Please design the middle of a toy robot's twin gearbox. It separates two mirror-image gear trains and holds their inner bearings and both motors.

Datum: the front shaft's axis and the centre plane. A second shaft lies 12 mm behind, at the same height. Both end in flanged bearings, 4.4 mm outside and 1.9 long, whose flanges seat 2.4 mm from the centre plane. Gears reach 9.6 mm from the shafts. The motors lie lengthwise, 8.3 mm each side of centre, with front faces 28 mm behind the datum; cans are 20.1 mm across, 15.1 over flats, with a 6.1 mm boss.

Side housings meet yours 12.5 mm from centre. Each brings 3 mm tapping screws 12.2 mm ahead (8.6 below) and 23.5 behind (8.6 above and below), and a 3 mm dowel 12.2 ahead, 8.6 above. The deck lies 11.5 mm above the shafts.

A stall puts up to 25 N on an inner bearing. Users must see the gears. 30,000 a year.

The gears must be seen, so this is clear polycarbonate, injection moulded. I part it at a 1.5 mm middle wall and make both sides alike; each gear room then opens toward its own mould half, with 0.6 degrees of draft.

Round bosses, 6.8 mm across, rise from the wall to carry the bearings. Their seats are 4.45 mm wide, a slip fit, and 1 mm of wall stays between opposite bearings. At 25 N a seat carries 25 / (4.4 × 1.9) = 3 MPa, which is low.

Behind the gears are two motor pockets with a web of 1.3 mm between the cans. Notches in the pockets' front wall take the motors' bosses and so centre them. They are open toward the sides, so the motors' seats need no slide.

Three tubes on each side have 2.4 mm pilot holes for the screws, and a fourth takes the dowel. The 1.3 mm front wall is closed; it is clear and shows the gears. Open windows would let a child's finger in: with the side housing's share each would be 9.6 by 12.7 mm, and gears turn 3 mm behind the wall's outer face. The side housings' share is 9.6 mm high and reaches 7.2 mm outward from the seam. That alone would admit a finger, so I ask their designer to close the front wall there too.

The model, in CadQuery:

```python
"""Gearbox centre. x runs to the rear, y up from the shafts, z across from the centre plane. The front shaft lies at x = -48.5."""

from math import radians, tan
import cadquery as cq

FINE_DRAFT = 0.6  # on faces that seat or guide
WALL = 1.5
LEAD_IN = 0.3
PILOT = 2.4
AXLE_Y = 48.5
MODULE = 0.5
SMALL_T = 12
LARGE_T = 36
CENTRES = MODULE * (SMALL_T + LARGE_T) / 2
COUNTER_Y = CENTRES - AXLE_Y
EYELET_D = 4.4
EYELET_L = 1.9
BOX_H = 23
BOX_SEAM = 12.5
BOX_WALL = 1.3  # unbroken at the front: it keeps fingers out, and the gears show through it
BOX_FRONT, BOX_REAR, POCKET_Y = -61.2, -20.5, -6
TUBE_D, TUBE_FRONT, TUBE_REAR = 5.8, -60.7, -25
TUBE_Z = (BOX_H - TUBE_D) / 2
TUBES = [(TUBE_FRONT, -TUBE_Z), (TUBE_REAR, -TUBE_Z), (TUBE_REAR, TUBE_Z)]
DOWEL = (TUBE_FRONT, TUBE_Z)
SEAT_X = 2.4
SEAT_D = 6.8
MOTOR_X = 8.3
MOTOR_D = 20.1
MOTOR_FLATS = 15.1
MOTOR_BOSS = 6.1
ACCESSORY = 3


def slab(x0, x1, y0, y1, start, end, angle=FINE_DRAFT):
    """A block from z = start to z = end, its walls leaning in by the draft."""
    plane = cq.Plane(((x0 + x1) / 2, (y0 + y1) / 2, start), (1, 0, 0), (0, 0, end - start))
    return cq.Workplane(plane).rect(x1 - x0, y1 - y0).extrude(abs(end - start), taper=angle)


def posts(d, start, end, centres, angle=FINE_DRAFT):
    """Round posts of d at z = start, narrowing by the draft towards z = end."""
    height = end - start
    post = cq.Solid.makeCone(d / 2, d / 2 - height * tan(radians(angle)), height, cq.Vector(0, 0, start))
    return cq.Workplane().pushPoints(centres).eachpoint(lambda loc: post.moved(loc))


def holes(d, start, end, centres):
    """Holes of d at start, where they have a lead-in."""
    far = d / 2 - (start - end) * tan(radians(FINE_DRAFT))
    core = (
        cq.Workplane("XZ")
        .polyline([(0, start), (d / 2 + LEAD_IN, start), (d / 2, start - LEAD_IN), (far, end), (0, end)])
        .close()
        .revolve(360, (0, 0, 0), (0, 1, 0))
        .val()
    )
    return cq.Workplane().pushPoints(centres).eachpoint(lambda loc: core.moved(loc))


SHAFTS = [(-AXLE_Y, 0), (COUNTER_Y, 0)]
EYELET_SEAT = EYELET_D + 0.05  # an eyelet slips in, and the gears behind its flange keep it there


def box():
    return (
        slab(BOX_FRONT, BOX_REAR, -BOX_H / 2, BOX_H / 2, 0, BOX_SEAM)
        .cut(slab(BOX_FRONT - 1, TUBE_FRONT, TUBE_Z, BOX_H, -1, BOX_SEAM + 1, 0))
        .cut(slab(BOX_FRONT - 1, TUBE_FRONT, -BOX_H, -TUBE_Z, -1, BOX_SEAM + 1, 0))
        .union(posts(TUBE_D, 0, BOX_SEAM, [DOWEL, TUBES[0]]))
    )


def box_room():
    """The gears' room, open to the deck, with the screw tubes left standing."""
    floor = WALL / 2
    side = BOX_H / 2 - BOX_WALL
    tube_d = TUBE_D - 0.1
    foot_d = tube_d + 2 * (BOX_SEAM - floor) * tan(radians(FINE_DRAFT))
    return (
        slab(BOX_FRONT + BOX_WALL, TUBE_REAR, -side, side, BOX_SEAM, floor)
        .union(slab(COUNTER_Y, BOX_REAR - WALL, -TUBE_Z * 0.8, TUBE_Z * 0.8, BOX_SEAM, floor))
        .union(slab(TUBE_FRONT + 1.5, COUNTER_Y, 0, BOX_H, BOX_SEAM, floor))
        .cut(posts(foot_d, floor, BOX_SEAM, [DOWEL, *TUBES]))
    )


centre = box().cut(box_room())

# motor pocket
centre = centre.union(slab(BOX_REAR - 1, POCKET_Y, -BOX_H / 2, BOX_H / 2, 0, BOX_SEAM)).cut(
    slab(
        BOX_REAR - 0.12,
        POCKET_Y + 1,
        -MOTOR_D / 2 - 0.15,
        MOTOR_D / 2 + 0.15,
        BOX_SEAM,
        MOTOR_X - MOTOR_FLATS / 2 - 0.1,
    )
)

# notch for the motor's boss
notch = MOTOR_BOSS / 2 + 0.1
wall = cq.Workplane("YZ", origin=(BOX_REAR - 2, 0, 0))
centre = centre.cut(wall.moveTo(0, MOTOR_X).circle(notch).extrude(3)).cut(
    wall.polyline(
        [(notch, MOTOR_X), (notch + 0.2, BOX_SEAM), (-notch - 0.2, BOX_SEAM), (-notch, MOTOR_X)]
    )
    .close()
    .extrude(3)
)

# shaft seats
centre = centre.union(cq.Workplane().pushPoints(SHAFTS).circle(SEAT_D / 2).extrude(SEAT_X)).cut(
    cq.Workplane(origin=(0, 0, SEAT_X - EYELET_L)).pushPoints(SHAFTS).circle(EYELET_SEAT / 2).extrude(EYELET_L)
)

# screws and dowel
centre = centre.cut(holes(PILOT, BOX_SEAM, 2, TUBES)).cut(holes(ACCESSORY + 0.1, BOX_SEAM, 2, [DOWEL]))

result = centre.mirror("XY", union=True)
```
